This piece carries everything on a 54 g quadcopter that beginners land hard. Datum: the floor below the craft's middle, z up, nose to -x.

- Four motors, 7 mm across, axes at x, y = ±45, rear faces at z 7.5. Leads leave the rear face with plugs already fitted. Thrust 0.26 N each.
- Circuit board on rubber dampers, held by four 2 mm thread-forming screws, 5 mm of thread, on a 40 mm square; seats at z 28. Its underside, at z 30.5, must be caught after sinking 0.7 mm.
- Battery 25 x 8 x 42.5 mm, which swells by a tenth; in from the tail, no tools.
- Round each motor a guard fits without tools: ring of 9.3 mm bore, z 7.5 to 12.8, with a 2.4 mm gap toward the middle and an outward recess 2.1 mm wide, 5.95 mm from the axis.
- A 15 g add-on hangs below.
- Two propeller types: mark which goes where.
- Two-part tools, no side actions; 10,000 a year.

Landings and pupils' hands load this piece far more than flight does, so I want a tough plastic: PA6, injection moulded.

Each arm is a blade about 2 mm thick and 10 mm deep at the root. Thrust gives 0.26 N x 43 mm / 34 mm³ = 0.3 MPa there. Ribs carry the arms on under the battery floor.

The motor sockets have a 6.8 mm bore and a 1 mm slit. They spring round the 7 mm can, and the leads go in sideways with their plugs on. Two 0.4 mm barbs hold each guard, and a key stops it turning.

The battery bay is 25.6 x 8.8 mm. Four lips hold the cell down, and a tapered tongue with a 2.6 mm catch latches it. Slots under the lips let the core form them without slides. Rests at z 29.8 catch the board after 0.7 mm.

Hooked lugs take the add-on. One pip or two on each arm names its propeller.

CAD program (build123d, mm):

```python
"""Frame."""

import math
from build123d import *

UP = (Align.CENTER, Align.CENTER, Align.MIN)
DOWN = (Align.CENTER, Align.CENTER, Align.MAX)
DRAFT = 0.75
LEAN = math.tan(math.radians(DRAFT))
SHUT_OFF = 3  # the lean of edges along which a mould's halves shut on each other
SHUT_LEAN = math.tan(math.radians(SHUT_OFF))
ROTOR_PITCH = 90
ROTORS = [("front left", -1, -1, "A", -46), ("front right", -1, 1, "B", 45), ("rear right", 1, 1, "A", -45), ("rear left", 1, -1, "B", 45)]
CORNERS = [(sx, sy) for _, sx, sy, _, _ in ROTORS]
MOTOR_Z = 7.5
ARM_START, ARM_KNEE, ARM_END = 18, 20.5, 59.7
ARM_ROOT_Z, ARM_ROOT_TOP, ARM_TIP_Z, ARM_TIP_TOP = 16, 26, 6, 15
ARM_T, ARM_T_TOP = 2.2, 1.9
SOCKET_D, SOCKET_TOP = 9.3, 15
SOCKET_BORE, SOCKET_SLIT = 6.8, 1  # springs open round a 7 mm motor can; the leads are laid in through the slit
SHOULDER_D, COLLAR_Z, COLLAR_H = 10.6, 7.5, 5.3
BARB_W, BARB_OUT, BARB_GAP = 2.4, 0.4, 0.2
KEY_W = 2
KEY_OUT = 1.2
FOOT_D, FOOT_ROUND, FOOT_FLOOR = 6.6, 1, 1.2
WELL_D, WELL_FLOOR_D = 5.6, 4.2
WINDOW_W, WINDOW_TOP, WINDOW_Y = 2.2, 5.4, 2.75
POST_PITCH, POST_D, POST_TOP = 40, 5, 28
POST_BASE, POST_FOOT = 22, 20
WEB_D, WEB_T, WEB_FOOT = 5.6, 2.7, 15  # the web under a post lets the core draw
PILOT_D, PILOT_DEPTH = 1.6, 6  # for a 2 mm thread-forming screw
WALL_Y, WALL_TOP, WALL_END, BAY_Y, BAY_H, BAY_FLARE = 14.8, 28.7, 20.8, 12.8, 8.8, 0.6
FLOOR_X, FLOOR_Z, FLOOR_T = 17.5, 17.5, 1.2
DECK = FLOOR_Z + FLOOR_T
BAR_T, BAR_TOP, STOP_T, STOP_TOP = 1.3, 21.7, 1, 25
LIP_Y, LIP_Z, LIP_LAND, LIP_BEVEL = 11.4, DECK + BAY_H, 0.6, 0.3
LIPS = [(-8.5, -6, -5, 0.6), (16.8, 18, WALL_END, 1.7)]  # start, start of the lead-in, end, rise of the lead-in
LIP_TOP = LIP_Z + LIPS[-1][-1] + LIP_LAND
WALL_LOW = LIP_Z + LIPS[0][-1]  # away from the lips the walls keep clear of the parts under the board
REST_X, REST_Y, REST_L, REST_W = -6, 13.6, 1.8, 1.5  # when the dampers bottom, the bare board lands on two rests and the rear lips
RIB_T, RIB_Z, RIB_REACH, CROSS_X = 2.4, 15, 15, 5.5  # the arms run on under the floor
VENTS, VENT_D = [(-11, 0), (0, 7.7), (0, -7.7)], 5
SPOT_D, SPOT_DEPTH = 3.5, 0.2  # the sprue is drilled off below the cell's seat
TONGUE_ROOT, TONGUE_W, TONGUE_SLIT, TONGUE_T, TONGUE_TIP_T = 7, 5.2, 1.2, 2.5, 1.5
CATCH_H, CATCH_TOP, CATCH_RAMP, CATCH_ROUND = 2.6, 0.9, 3.6, 0.4
LUG_Y, LUG_W, LUG_T, LUG_Z, TOE_OUT, TOE_H = 7.5, 5, 1.5, 12.6, 1.6, 1.2
PIPS = {"A": 1, "B": 2}
PIP_D = 1.1
PIP_H = 0.25
PIP_PITCH = 2
PIP_ARM = 53
BOARD_Y = 20.5
SCREW_D = 2
CELL_BODY = 40
CELL_HEAD = 2.5
CELL_PLAY = 0.2
CELL_L = CELL_BODY + CELL_HEAD
CELL_X = -FLOOR_X + BAR_T + CELL_PLAY
CATCH_X = CELL_X + CELL_L + 2 * CELL_PLAY
TONGUE_END = CATCH_X + CATCH_TOP + CATCH_RAMP


def turned(points):
    """A half section through (radius, z) points, to be revolved about z."""
    with BuildSketch(Plane.XZ) as half:
        Polygon(*points, align=None)
    return half.sketch


def arm_section(reach, low, high):
    """An arm's blade, cut across at that distance from the middle."""
    with BuildSketch(Plane.YZ.offset(reach)) as blade:
        Polygon((-ARM_T / 2, low), (ARM_T / 2, low), (ARM_T_TOP / 2, high), (-ARM_T_TOP / 2, high), align=None)
    return blade.sketch


def arm():
    with BuildPart() as part:
        loft([arm_section(ARM_START, ARM_ROOT_Z, ARM_ROOT_TOP), arm_section(ARM_KNEE, ARM_ROOT_Z, ARM_ROOT_TOP),
              arm_section(ARM_END, ARM_TIP_Z, ARM_TIP_TOP)], ruled=True)
    return part.part


def web_cone():
    """The cone that bounds a post's web."""
    with BuildPart() as part:
        Cone(WEB_D / 2 + POST_BASE * SHUT_LEAN, WEB_D / 2, POST_BASE, align=UP)
    return part.part


def post():
    """A board post on an arm that runs along x, with the web that carries it."""
    r = POST_D / 2 + 0.15
    with BuildPart() as part:
        with BuildSketch(Plane.YZ):
            slim = WEB_T / 2 - (POST_BASE - WEB_FOOT) * LEAN
            Polygon((-slim, WEB_FOOT), (slim, WEB_FOOT), (WEB_T / 2, POST_BASE), (-WEB_T / 2, POST_BASE), align=None)
        extrude(amount=POST_D, both=True)
        add(web_cone(), mode=Mode.INTERSECT)
        revolve(turned([(0, POST_FOOT), (ARM_T / 2, POST_FOOT), (r, POST_BASE - 0.4), (r, POST_BASE), (POST_D / 2, POST_TOP), (0, POST_TOP)]), Axis.Z)
    return part.part


def pilot():
    r = PILOT_D / 2
    with BuildPart() as part:
        revolve(turned([(0, POST_TOP - PILOT_DEPTH), (r - 0.07, POST_TOP - PILOT_DEPTH), (r, POST_TOP - 0.4), (SCREW_D / 2 + 0.05, POST_TOP), (0, POST_TOP)]), Axis.Z)
    return part.part


def pips(kind, height):
    """A row of pips along x, sunk into the face that they stand on."""
    with BuildPart() as part:
        with Locations((0, 0, height)), GridLocations(PIP_PITCH, 0, PIPS[kind], 1, align=(Align.MIN, Align.CENTER)):
            Cone(PIP_D / 2 + 0.1, PIP_D / 2 - 0.1, 2.4 * PIP_H, align=DOWN)
    return part.part


def key():
    """The guard's key on the outer side of a socket whose arm comes from -x, with a lead-in on top."""
    with BuildPart() as part:
        with BuildSketch(Plane.XY.offset(ARM_TIP_Z)):
            with Locations((SOCKET_D / 2 + KEY_OUT, 0)):
                Rectangle(KEY_OUT + 0.7, KEY_W, align=(Align.MAX, Align.CENTER))
        extrude(amount=COLLAR_Z + COLLAR_H - ARM_TIP_Z, taper=0.5)
        chamfer(part.faces().sort_by(Axis.Z)[-1].edges().sort_by(Axis.X)[1:], 0.4)
    return part.part


def barb_room():
    """The room under a socket's two barbs, open downward. It follows the socket's wall, which stays even."""
    top, r = COLLAR_Z + COLLAR_H + BARB_GAP, SOCKET_D / 2 - 0.2
    with BuildPart() as part:
        with BuildSketch(Plane.XY.offset(top)):
            Rectangle(SOCKET_D + 4 * BARB_OUT, BARB_W + 0.2)
        extrude(amount=-top, taper=-SHUT_OFF)
        Cone(r - top * LEAN, r, top, align=UP, rotation=(0, 0, 90), mode=Mode.SUBTRACT)
    return part.part


def socket():
    """A motor socket from outside: foot, the guard's shoulder and seat, and two barbs."""
    r, barb_z = SOCKET_D / 2, COLLAR_Z + COLLAR_H + BARB_GAP
    with BuildPart() as part:
        revolve(turned([(0, 0), (FOOT_D / 2, 0), (r - 0.2, WINDOW_TOP - 1), (r, ARM_TIP_Z), (r - 0.15, SOCKET_TOP - 0.3), (r - 0.45, SOCKET_TOP), (0, SOCKET_TOP)]), Axis.Z)
        fillet(part.edges().sort_by(Axis.Z)[0], FOOT_ROUND)
        with BuildSketch(Plane.XY.offset(ARM_TIP_Z)):
            Circle(SHOULDER_D / 2)
        extrude(amount=COLLAR_Z - ARM_TIP_Z, taper=DRAFT)
        with BuildSketch(Plane.XZ):
            Polygon((r - 0.8, barb_z), (r + BARB_OUT, barb_z), (r + BARB_OUT, barb_z + 0.6), (r - 0.1, SOCKET_TOP), (r - 0.8, SOCKET_TOP), align=None)
            mirror(about=Plane.YZ)
        extrude(amount=BARB_W / 2, both=True)
        add(barb_room(), mode=Mode.SUBTRACT)
    return part.part


def lead_slot():
    """The slot across the well, which opens into the windows."""
    with BuildPart() as part:
        with BuildSketch(Plane.XY.offset(FOOT_FLOOR)):
            Rectangle(WINDOW_W - 0.5, 2 * WINDOW_Y + 0.1)
        extrude(amount=MOTOR_Z - FOOT_FLOOR, taper=-SHUT_OFF)
    return part.part


def socket_room():
    """Inside a socket: the motor's bore with its lead-in and ledge, the well under it, and the two windows for the leads."""
    r = SOCKET_BORE / 2
    with BuildPart() as part:
        revolve(turned([(0, FOOT_FLOOR), (WELL_FLOOR_D / 2, FOOT_FLOOR), (WELL_D / 2, MOTOR_Z), (r, MOTOR_Z), (r, SOCKET_TOP - 0.3),
                        (r + 0.3, SOCKET_TOP), (0, SOCKET_TOP)]), Axis.Z)
        add(lead_slot())
        with BuildSketch(Plane.XY.offset(WINDOW_TOP)):
            with PolarLocations(WINDOW_Y + 1.5, 2, 90):
                Rectangle(3, WINDOW_W + 0.1)
        extrude(amount=-WINDOW_TOP, taper=-DRAFT)
    return part.part


def lead_slits():
    """A slit down each socket to its inner window, so that a motor goes in and out with its plug on."""
    with BuildPart() as part:
        with BuildSketch(Plane.XY.offset(WINDOW_TOP - 0.4)):
            with GridLocations(ROTOR_PITCH, ROTOR_PITCH - SOCKET_D + 1, 2, 2):
                Rectangle(SOCKET_SLIT, 4)
        extrude(amount=1.3, taper=-SHUT_OFF)
        extrude(part.faces().group_by(Axis.Z)[-1], amount=SOCKET_TOP, taper=-DRAFT)
    return part.part


def rib():
    """An arm's rib under the floor, along x from the middle."""
    with BuildPart() as part:
        sections = []
        for reach, low in ((0, RIB_Z), (RIB_REACH, RIB_Z), (ARM_START + 1, ARM_ROOT_Z)):
            with BuildSketch(Plane.YZ.offset(reach)) as section:
                Polygon((0.1 - RIB_T / 2, low), (RIB_T / 2 - 0.1, low), (RIB_T / 2, FLOOR_Z + 0.2), (-RIB_T / 2, FLOOR_Z + 0.2), align=None)
            sections.append(section.sketch)
        loft(sections, ruled=True)
    return part.part


def lips():
    """Two lips on each side wall, bevelled along the cell's edge, each with a lead-in toward the tail."""
    with BuildPart() as part:
        for start, ramp, end, rise in LIPS:
            for y, lift in ((LIP_Y, LIP_BEVEL), (LIP_Y + 2 * LIP_BEVEL, 0), (WALL_Y - 0.4, 0)):
                with BuildSketch(Plane.XZ.offset(-y)):
                    Polygon((start, LIP_Z + lift), (ramp, LIP_Z + lift), (end, LIP_Z + rise), (end, LIP_Z + rise + LIP_LAND), (ramp, WALL_TOP), (start, WALL_TOP), align=None)
            loft(ruled=True)
        mirror(about=Plane.XZ)
    return part.part


def lip_slots():
    """The room under the lips, open downward, with round ends. The rear ones flare, to lead the cell in."""
    inner, outer, r = LIP_Y - 0.1, BAY_Y + 0.2, 0.75
    (front_start, _, front_end, _), (rear_start, *_) = LIPS
    plans = [[(front_start - r, inner), (front_end + r, inner), (front_end + r, outer), (front_start - r, outer)],
             [(rear_start - r, inner), (WALL_END + 2, inner), (WALL_END + 2, outer + 3 * BAY_FLARE), (rear_start - r, outer)]]
    with BuildPart() as part:
        for plan, (start, ramp, end, rise) in zip(plans, LIPS):
            with BuildPart() as slot:
                with BuildSketch(Plane.XY.offset(LIP_Z + rise)) as top:
                    Polygon(*plan, align=None)
                    fillet(top.vertices(), r)
                extrude(amount=ARM_ROOT_Z - 1 - LIP_Z - rise, taper=-SHUT_OFF)
                # Along the wall it has draft only, and leaves the wall its thickness
                with BuildSketch(Plane.XY.offset(LIP_Z + rise)):
                    Polygon((-WALL_END, 0), (WALL_END + 2, 0), (WALL_END + 2, outer + 2 * BAY_FLARE), (WALL_END - 2, outer), (-WALL_END, outer), align=None)
                extrude(amount=-LIP_Z, taper=-0.5, mode=Mode.INTERSECT)
                with BuildSketch(Plane.XZ):
                    Polygon((start - 2, 0), (end + 3, 0), (end + 3, LIP_Z + rise), (end, LIP_Z + rise), (ramp, LIP_Z), (start - 2, LIP_Z), align=None)
                extrude(amount=-BOARD_Y, mode=Mode.INTERSECT)
        mirror(about=Plane.XZ)
    return part.part


def behind_walls():
    """The room behind the side walls' leaning rear ends."""
    with BuildPart() as part:
        with BuildSketch(Plane.XZ):
            Polygon((WALL_END + LIP_TOP * SHUT_LEAN, 0), (WALL_END + 4, 0), (WALL_END + 4, LIP_TOP), (WALL_END, LIP_TOP), align=None)
        extrude(amount=WALL_Y + 1, both=True)
    return part.part


def tongue():
    """The battery's latch: a tapered spring with a rounded catch, which a fingertip presses down with about 6 N."""
    top = DECK + CATCH_H
    with BuildPart() as part:
        with BuildSketch(Plane.XZ) as side:
            Polygon((CROSS_X, DECK - TONGUE_T), (TONGUE_ROOT + 1, DECK - TONGUE_T), (CATCH_X, DECK - TONGUE_TIP_T), (TONGUE_END, DECK - TONGUE_TIP_T + 0.3), (TONGUE_END, DECK - 0.3),
                    (CATCH_X + CATCH_TOP, top), (CATCH_X, top), (CATCH_X, DECK), (CROSS_X, DECK), align=None)
            fillet(side.vertices().group_by(Axis.Y)[-1], CATCH_ROUND)
        extrude(amount=TONGUE_W / 2, both=True)
    return part.part


def sprue_spot():
    r, rim = SPOT_D / 2, DECK - SPOT_DEPTH
    with BuildPart() as part:
        revolve(turned([(0, rim - r / math.tan(math.radians(59))), (r, rim), (r, DECK), (0, DECK)]), Axis.Z)
    return part.part


def front_stop():
    """The front bar, and on it a thinner wall with a rounded top."""
    face, rise = BAR_T - FLOOR_X, STOP_TOP - FLOOR_Z
    with BuildPart() as part:
        with BuildSketch(Plane.XZ) as side:
            Polygon((-FLOOR_X, FLOOR_Z), (face + 0.1, FLOOR_Z), (face + 0.1 - rise * LEAN, STOP_TOP), (face - STOP_T + 0.05, STOP_TOP), (face - STOP_T, BAR_TOP),
                    (0.05 - FLOOR_X, BAR_TOP), align=None)
            fillet(side.vertices().group_by(Axis.Y)[-1], CATCH_ROUND)
        extrude(amount=FLOOR_X, both=True)
        with BuildSketch(Plane.YZ):
            Trapezoid(2 * FLOOR_X - BAR_T, STOP_TOP, 90 - DRAFT, align=(Align.CENTER, Align.MIN))
        extrude(amount=-FLOOR_X, mode=Mode.INTERSECT)
    return part.part


height, corner = WALL_TOP - ARM_ROOT_Z, FLOOR_X - BAR_T / 2
with BuildPart() as frame:
    # Arms and the bay's side walls
    with PolarLocations(0, 4, 45):
        add(arm())
    with BuildSketch(Plane.XY.offset(ARM_ROOT_Z)):
        with Locations((WALL_END + 1, 0)):
            Rectangle(WALL_END + 1 + WALL_Y, 2 * WALL_Y, align=(Align.MAX, Align.CENTER))
    extrude(amount=height, taper=DRAFT)
    add(behind_walls(), mode=Mode.SUBTRACT)
    with BuildSketch(Plane.YZ):
        Polygon((-BAY_Y, ARM_ROOT_Z), (BAY_Y, ARM_ROOT_Z), (BAY_Y + height * LEAN, WALL_TOP), (-BAY_Y - height * LEAN, WALL_TOP), align=None)
    extrude(amount=WALL_END + 1, both=True, mode=Mode.SUBTRACT)
    # Floor from wall to wall and out to the front arms, with its vents, the slits of the tongue and a lead-in at its rear edge
    with BuildSketch(Plane.XY.offset(FLOOR_Z)):
        Polygon((FLOOR_X, 0), (FLOOR_X, BAY_Y + 0.6), (-BAY_Y - 0.6, BAY_Y + 0.6), (-corner, corner), (-corner, 0), align=None)
        mirror(about=Plane.XZ)
        with Locations(*VENTS):
            Circle(VENT_D / 2, mode=Mode.SUBTRACT)
        with Locations(*[(FLOOR_X, side * (TONGUE_W + TONGUE_SLIT) / 2) for side in (-1, 1)]):
            SlotOverall(2 * (FLOOR_X - TONGUE_ROOT), TONGUE_SLIT, mode=Mode.SUBTRACT)
    extrude(amount=FLOOR_T)
    with BuildSketch(Plane.XZ):
        Polygon((FLOOR_X - 1.2, DECK), (FLOOR_X, DECK - 0.5), (FLOOR_X, DECK), align=None)
    extrude(amount=LIP_Y, both=True, mode=Mode.SUBTRACT)
    add(tongue())
    # Ribs under the floor: a cross from arm to arm, and a bar at the tongue's root
    with PolarLocations(0, 4, 45):
        add(rib())
    with BuildSketch(Plane.XY.offset(FLOOR_Z)):
        with Locations((CROSS_X, 0)):
            Rectangle(RIB_T, 2 * CROSS_X)
    extrude(amount=RIB_Z - FLOOR_Z, taper=2 * DRAFT)
    add(sprue_spot(), mode=Mode.SUBTRACT)
    # Front bar from arm to arm, and on it the wall that stops the cell by its face
    add(front_stop())
    # Four lips over the battery, each above an open slot, clear of the arms' roots
    (front_start, _, front_end, _), (rear_start, ramp, _, _) = LIPS
    for side in (-1, 1):
        with BuildSketch(Plane.XZ.offset(side * (BAY_Y + WALL_Y) / 2)):
            Polygon((ramp, WALL_TOP), (WALL_END + (LIP_TOP - WALL_TOP) * SHUT_LEAN, WALL_TOP), (WALL_END, LIP_TOP), align=None)
        extrude(amount=(WALL_Y - BAY_Y) / 2 - height * LEAN, both=True)
    add(lip_slots(), mode=Mode.SUBTRACT)
    add(lips())
    # The walls are lower ahead of the lips and between them, and each front lip carries a rest for the board
    with BuildSketch(Plane.XZ):
        for start, end in ((-FLOOR_X, front_start), (front_end, rear_start)):
            with Locations((start, WALL_LOW)):
                Rectangle(end - start, LIP_TOP - WALL_LOW, align=(Align.MIN, Align.MIN))
    extrude(amount=WALL_Y, both=True, mode=Mode.SUBTRACT)
    with BuildSketch(Plane.XY.offset(WALL_TOP)):
        with Locations((REST_X, REST_Y), (REST_X, -REST_Y)):
            Rectangle(REST_L, REST_W)
    extrude(amount=LIP_TOP - WALL_TOP, taper=2 * DRAFT)
    # Hooked lugs for an add-on, two under each end
    for sx, sy in CORNERS:
        with BuildSketch(Plane.XY.offset(FLOOR_Z)):
            with Locations((sx * (FLOOR_X - LUG_T / 2), sy * LUG_Y)):
                Rectangle(LUG_T, LUG_W)
        with BuildSketch(Plane.XY.offset(LUG_Z)):
            with Locations((sx * (FLOOR_X - LUG_T / 2 + (FLOOR_Z - LUG_Z) * SHUT_LEAN), sy * LUG_Y)):
                Rectangle(LUG_T, LUG_W - 0.2)
        loft()
        with Locations((sx * (FLOOR_X + TOE_OUT / 2 - 0.25), sy * LUG_Y, LUG_Z)):
            Box(TOE_OUT + 0.5, LUG_W - 0.2, TOE_H, align=UP)
    # Posts, motor sockets with the guards' keys, and the pips
    with PolarLocations(POST_PITCH / math.sqrt(2), 4, 45):
        add(post())
        add(pilot(), mode=Mode.SUBTRACT)
    with GridLocations(ROTOR_PITCH, ROTOR_PITCH, 2, 2):
        add(socket())
        add(socket_room(), mode=Mode.SUBTRACT)
    with PolarLocations(ROTOR_PITCH / math.sqrt(2), 4, 45):
        add(key())
    add(lead_slits(), mode=Mode.SUBTRACT)
    fall = math.degrees(math.atan2(ARM_ROOT_TOP - ARM_TIP_TOP, ARM_END - ARM_KNEE))
    for _, sx, sy, kind, _ in ROTORS:
        with Locations(Rot(0, 0, math.degrees(math.atan2(sy, sx))) * Pos(ARM_KNEE, 0, ARM_ROOT_TOP) * Rot(0, fall, 0) * Pos(PIP_ARM - ARM_KNEE, 0)):
            add(pips(kind, PIP_H))

result = frame.part
```
